Welding wire enters its conduit through a brass coupling that is live whenever the robot welds. This part holds the coupling on an earthed steel shelf and insulates it. The shelf has a 32 mm hole, whose centre is the datum, and M4 screws at (-24, -5) and (14, -21) mm; the coupling stands at the datum, has an M12 x 1 thread 9 mm long under a 16 mm flange, and takes a nut 14 mm across flats and 2 mm high. Keep 7 mm or more between live and earthed metal, in spatter and grinding dust, and allow 50 N of sideways pull 20 mm above the shelf. 300 a year.

Phenolic laminate insulates, stands heat and stays stiff under a clamped thread. I drill and rout it, because a laser would char the edges and leave a conducting path.

A flat plate of 73 x 50 x 4 mm covers the shelf's hole on all sides. The coupling passes through a 12.3 mm hole, and its nut hangs inside the 32 mm opening with about 8 mm of air round its corners. On top, 12 mm or more of laminate lies between the coupling's flange and the nearer screw head.

The pull makes 50 x 20 = 1,000 N mm. Across the coupling's hole 37.7 mm of width is left, so a 4 mm plate sees about 10 MPa, which is little for laminate. Plate and nut take 6 of the 9 mm of thread. The screw holes are 4.5 mm, and the corners have a 4 mm radius.

The model, in FreeCAD:

```python
"""Conduit guide. The datum, the centre of the shelf's hole, lies at CONDUIT, and the plate's underside on z = 0."""

import FreeCAD as App
import Part
from FreeCAD import Vector

CLEAR = {2.5: 2.9, 3: 3.4, 4: 4.5, 5: 5.5, 6: 6.6, 8: 9, 10: 11, 12: 13.5}

CONDUIT = (176, 221)
GUIDE_HOLES = [(152, 216), (190, 200)]
GUIDE_PLATE = 4
COUPLING = 12
u0, v0, u1, v1 = 143, 192, 216, 242
radius = 4
thickness = GUIDE_PLATE
holes = [(CLEAR[4], GUIDE_HOLES), (COUPLING + 0.3, [CONDUIT])]

part = Part.makeBox(u1 - u0, v1 - v0, thickness, Vector(u0, v0, 0))
part = part.makeFillet(radius, [e for e in part.Edges if e.BoundBox.ZLength > thickness / 2])

for d, at in holes:
    for x, y in at:
        part = part.cut(Part.makeCylinder(d / 2, thickness + 2, Vector(x, y, -1)))

result = part
Part.show(result)
```
